- An infrared sensor in a desk robot's base looks for a hand in front. This part covers it, lets its light through and looks black.
- Datum: front face of the sensor's circuit board, at the sensor's centre; distances run forwards, in mm.
- Sensor: 2.55 wide, 2.05 high, 0.6 proud of the board.
- Body wall: inner face at 1.3, outer face round the opening at 2.4. The opening is 9.7×5.2 with corners of 0.8.
- Assembly: this part goes in first, from inside. The board then slides up behind it with the sensor already soldered on.
- Nothing may fall out forwards, and a poking finger must not push it onto the sensor.
- Indoors; 5,000 a year.

The light must pass while the eye sees black, so I choose a black polycarbonate grade that transmits infrared. A polished mould cavity gives the clear face directly.

The pane is 9.5 × 5 mm, 0.1 mm smaller a side than its opening. It ends 0.1 mm proud of the wall around it. Its back stops 0.2 mm short of the sensor, which leaves little room for stray reflection between the two.

Two ears, 1.2 mm thick, reach 1.4 mm past the opening at each side, so the window can't come out forwards. They fill the space between wall and board but for 0.1 mm. The board traps the part without glue, and a finger's push goes through the ears into the board. The 4.4 mm between the ears is open from top to bottom, so the sensor slides up through it. The front is dished by 0.15 mm inside a 0.45 mm rim.

The model, in build123d:

```python
"""Sensor window. The origin is on the ears' front face, 1.2 mm in front of the circuit board's; +z runs forwards and +y up."""

from build123d import *

WINDOW_W, WINDOW_H, WINDOW_R = 9.5, 5, 0.7
WINDOW_FLANGE = 1.2


def level(z):
    return Plane.XY.offset(z)


proud, back, rim = 1.3, 0.4, 0.45
with BuildPart() as window:
    with BuildSketch(level(-back)):
        RectangleRounded(WINDOW_W, WINDOW_H, WINDOW_R)
    extrude(amount=proud + back)
    with BuildSketch(level(proud)):
        RectangleRounded(WINDOW_W - 2 * rim, WINDOW_H - 2 * rim, WINDOW_R - rim)
    extrude(amount=-0.15, mode=Mode.SUBTRACT)
    with BuildSketch():  # two ears, between which the sensor slides up
        RectangleRounded(WINDOW_W + 3, WINDOW_H + 2, WINDOW_R)
        Rectangle(4.4, 10, mode=Mode.SUBTRACT)
    extrude(amount=-WINDOW_FLANGE)

result = window.part
```
